A single hydraulic ram lifts a pallet mover's fork frame. Its head is pinned between two lugs on that frame, and I need the lug: 400 a year, one shape for left and right.

From the pin's axis, with y toward the fork tips:

- Pin 20, a slip fit, which must not turn in the lug. Its keeper is held by an M6 screw 19 toward the body.
- The ram's eye is 30 wide and 20 in radius, and stands between the lugs, which are 31 apart. From 24 under the axis downward the ram is 45 across, and it leans up to 6 degrees toward the fork tips.
- Frame: back plate face at y 34, cap plate underside 22 above the axis; both can be welded to.
- The body's wall comes as near as y -53 and needs 25 free for a finger.

At the relief valve the ram pushes up with 20.7 kN, shared by both lugs.

Each lug takes 10.4 kN upward, so it sits in the corner between back plate and cap plate and is welded to both. The force then presses the lug against the cap instead of peeling a single seam. Under the cap the seam runs along the lug's outer face only: the eye turns 2 mm below the cap, and a fillet between the lugs would foul it.

A 12 mm S355 plate, laser cut, bears 10,350 / (20 × 12) = 43 MPa at the pin, which is modest for a joint that does not turn. The pin hole is reamed after welding, in line through both lugs, and has a 0.5 lead-in at each mouth.

The front edge at y -28 keeps the finger room and leaves 6 mm beyond the keeper's M6 thread. The lower edge lies 21 under the axis, 11 below the hole; it can go no lower, as the shoulder of the leaning ram passes about 1 mm beneath it. The thread runs right through, so the same lug serves left and right.

The model, in build123d:

```python
"""Head lug, drawn from the side: the pin's axis is the origin, x runs toward the fork tips (the brief's y) and y runs up."""

from functools import cache
from math import acos, sin, tan
from build123d import *

LEAD_IN = 0.5
BACK_TOP = 585
CHEEK_HALF = 34
CHEEK_FRONT, CHEEK_NOSE = -14, -28  # these keep a finger's 25 mm from the rear wall through the stroke
LINK_PLATE = 12
PIN = 20
KEEPER_SCREW = 19
HEAD_PIN = (0, 563)


def rounded(corners):
    """A polygon; a corner with a third number is rounded to that radius."""
    edges, ends = [], []
    for before, corner, after in zip([corners[-1], *corners], corners, [*corners[1:], corners[0]]):
        at = Vector(*corner[:2])
        if len(corner) < 3:
            ends.append((at, None, at))
            continue
        u, v = ((Vector(*p[:2]) - at).normalized() for p in (before, after))
        half = acos(u.dot(v)) / 2
        ends.append((at + u * (corner[2] / tan(half)), at + (u + v).normalized() * (corner[2] / sin(half) - corner[2]), at + v * (corner[2] / tan(half))))
    for (start, middle, end), following in zip(ends, [*ends[1:], ends[0]]):
        if middle is not None:
            edges.append(Edge.make_three_point_arc(start, middle, end))
        if (following[0] - end).length > 1e-6:
            edges.append(Edge.make_line(end, following[0]))
    face = Face(Wire(edges))
    return face if face.normal_at().Z > 0 else -face


def discs(diameter, places):
    return [Face(Wire.make_circle(diameter / 2, Plane((*at, 0)))) for at in places]


def prism(faces, start, end, on=Plane.XY, mode=Mode.ADD):
    """Extrudes sketch faces between two heights above a plane."""
    faces = faces if isinstance(faces, list) else [faces]
    extrude([on.offset(start) * face for face in faces], amount=end - start, dir=on.z_dir, mode=mode)


def cut(faces, start, end, on=Plane.XY):
    prism(faces, start, end, on, Mode.SUBTRACT)


def bore(diameter, start, end, places=((0, 0),), on=Plane.XY):
    cut(discs(diameter, places), start, end, on)


def seat(diameter, start, end, places=((0, 0),), on=Plane.XY):
    """A reamed hole with a lead-in at both mouths."""
    radius, mouth = diameter / 2, diameter / 2 + LEAD_IN
    for at in places:
        plane = Plane(on.from_local_coords(at), on.x_dir, on.z_dir)
        half = rounded([(0, start), (mouth, start), (radius, start + LEAD_IN), (radius, end - LEAD_IN), (mouth, end), (0, end)])
        revolve(plane * (Plane.XZ * half), Axis(plane.origin, plane.z_dir), mode=Mode.SUBTRACT)


@cache
def make_head_lug():
    back, top = CHEEK_HALF - HEAD_PIN[0], BACK_TOP - HEAD_PIN[1]
    with BuildPart() as lug:
        prism(rounded([(back, -21), (back, top), (CHEEK_FRONT, top), (CHEEK_NOSE, 14, 6), (CHEEK_NOSE, -21, 10)]), -LINK_PLATE / 2, LINK_PLATE / 2)
        seat(PIN, -LINK_PLATE / 2, LINK_PLATE / 2)
        bore(6, -LINK_PLATE / 2, LINK_PLATE / 2, [(-KEEPER_SCREW, 0)])
    return lug.part


result = make_head_lug()
```
